A walking aid hangs from a belt round the wearer's waist, which over clothing and a 5 mm pad measures 785 mm round at a datum level 95 mm above the hip joints, and 740 mm round 100 mm higher. With heights from that datum, the belt takes M3 screws for a motor plate at the middle of the back (four, 44 mm apart across, at 13 and 69 mm), a controller case at the left rear (four, 22 mm apart, at 14 and 58 mm) and a switch on the right hip (two, at 47 and 77 mm), and webbing is sewn to it on both hips from 25 to 100 mm. Tendon fittings centred 24 mm up at both sides of the front pull down with up to 312 N, one at a time; the belt must open at the front, adjust without tools and stand sweat, and five are needed a year.

The belt has to hold screwed-on units, take a one-sided pull and still adjust to the wearer. I cut it from 3 mm fabric, since cloth follows the waist and needs no tooling.

- Height is 110 mm. The sewn webbing ends at 100 mm, so 10 mm of cloth remains above it.
- The waist narrows upwards, so the blank is cut on a curve. It then lies flat against the body at both edges.
- The ends overlap by about 160 mm across the front and close with hook and loop. The long lap gives both grip and adjustment.
- The inner end steps in by the cloth's thickness, so the outer layer runs on smoothly over it.
- Ten 3.4 mm holes pass the M3 screws of motor plate, controller and switch.

The model, in CadQuery:

```python
"""Hip belt. Its ends lap across the wearer's front, which faces -y."""

import math
import cadquery as cq

KNEE = (195, 9, 470)
BAR_Y = -9
WAIST_PLACE = (0, 4, 975)
WAIST_HEIGHT = 110
WAIST_FACETS = ((0, 141, 127, 58), (58, 117, 111, 60), (90, 100, 100, 60), (122, 117, 111, 58), (180, 141, 127, 50), (220, 131, 121, 55), (270, 104, 104, 55), (320, 131, 121, 50))
CLOTH = 3
WEB = 1.5
LAP_PLAY = 0.1
BELT_LAP = ((220, 0), (270, 40))
DRIVE_Z = 25
DRIVE_BELT_SCREWS = [(x, y) for x in (-22, 22) for y in (-12, 44)]
CONTROLLER_Z = 26
CONTROLLER_BELT_SCREWS = [(x, y) for x in (-11, 11) for y in (-12, 32)]
STOP_SWITCH_Z = 62
STOP_SWITCH_HOLES = [(0, -15), (0, 15)]
CLEAR = {2: 2.4, 2.2: 2.6, 2.9: 3.3, 3: 3.4, 4: 4.5, 10: 10.5}


def reach(row, z):
    return row[1] + (row[2] - row[1]) * z / WAIST_HEIGHT


def ridge(k, z, lift=0):
    """Where facet k would meet the next one, before the corner is rounded."""
    a, b = WAIST_FACETS[k], WAIST_FACETS[(k + 1) % len(WAIST_FACETS)]
    p, q, u, v = math.radians(a[0]), math.radians(b[0]), reach(a, z) + lift, reach(b, z) + lift
    return cq.Vector((u * math.sin(q) - v * math.sin(p)) / math.sin(q - p), (v * math.cos(p) - u * math.cos(q)) / math.sin(q - p), z)


def facet(azimuth, z, lift=0):
    """The plane in the middle of a facet at height z: x along the girth, y up the slope, z outward."""
    k = [row[0] for row in WAIST_FACETS].index(azimuth)
    before, row, after = (WAIST_FACETS[(k + i) % len(WAIST_FACETS)] for i in (-1, 0, 1))
    c, s = math.cos(math.radians(azimuth)), math.sin(math.radians(azimuth))
    along = cq.Vector(-s, c, 0)
    normal = cq.Vector(c, s, (row[1] - row[2]) / WAIST_HEIGHT).normalized()
    lost = [a[3] * math.tan(math.radians((b[0] - a[0]) % 360 / 2)) for a, b in ((before, row), (row, after))]
    middle = (ridge(k - 1, z) + ridge(k, z) + along * (lost[0] - lost[1])) * 0.5
    origin = middle + cq.Vector(normal.x, normal.y, 0) * (lift / (1 - normal.z ** 2))
    return cq.Plane(origin=origin, xDir=along, normal=normal)


def limb(lift, stepped=(), step=0):
    """The limb's form, grown by lift, and by a step more on some facets: tapered facets joined by rounds, so that what lies on it can be cut flat."""
    steps = [step * (row[0] in stepped) for row in WAIST_FACETS]
    body = cq.Workplane("XY").box(400, 400, WAIST_HEIGHT, centered=(True, True, False))
    for row, more in zip(WAIST_FACETS, steps):
        body = body.cut(cq.Workplane(facet(row[0], 0, lift + more)).rect(800, 800).extrude(400))
    for k, row in enumerate(WAIST_FACETS):
        more = min(steps[k], steps[(k + 1) % len(steps)], key=abs)
        corner = ridge(k, WAIST_HEIGHT / 2, lift + more).toTuple()
        body = body.edges(cq.selectors.NearestToPointSelector(corner)).fillet(row[3] + lift + more)
    return body


def skin(body, first, last):
    """The faces of a limb from one facet round to another."""
    azimuth = lambda n: (math.degrees(math.atan2(n.y, n.x)) - first + 0.1) % 360
    return [f for f in body.faces().vals() if abs(f.normalAt().z) < 0.5 and azimuth(f.normalAt()) <= (last - first) % 360 + 0.2]


def band(lift, thick, ends, stepped=(), step=0):
    """A band on the form, from (azimuth, shift) to (azimuth, shift)."""
    first, *others = [f.thicken(thick) for f in skin(limb(lift, stepped, step), ends[0][0], ends[1][0])]
    piece = cq.Workplane(obj=first.fuse(*others))
    for (azimuth, shift), way in zip(ends, (-1, 1)):
        plane = facet(azimuth, WAIST_HEIGHT / 2, lift + step * (azimuth in stepped))
        waste = cq.Workplane(plane).center(shift + way * 35, 0).rect(70, 2 * WAIST_HEIGHT).extrude(6, both=True)
        piece = piece.cut(waste)
    return piece


def lapped(lift, thick, lap, opposite):
    """A band that goes right round, and closes with hook and loop on its own inner end."""
    inner, outer = lap
    under = band(lift, thick, [inner, (opposite, 1)], stepped=(inner[0], outer[0]), step=-thick - LAP_PLAY)
    return under.union(band(lift, thick, [(opposite, 0), outer]))


blank = lapped(-CLOTH, CLOTH, BELT_LAP, 90)
hole = CLEAR[3]

seat = facet(180, STOP_SWITCH_Z, WEB)
switch_x = seat.origin.y + WAIST_PLACE[1] - (KNEE[1] + BAR_Y)

layer = blank
for plane, depth, holes in (
    (facet(90, DRIVE_Z), 12, DRIVE_BELT_SCREWS),
    (facet(58, CONTROLLER_Z), 12, CONTROLLER_BELT_SCREWS),
    (seat, 12 + WEB, [(switch_x + x, y) for x, y in STOP_SWITCH_HOLES]),
):
    layer = layer.cut(cq.Workplane(plane).workplane(offset=-depth).pushPoints(holes).circle(hole / 2).extrude(14))

result = layer
```
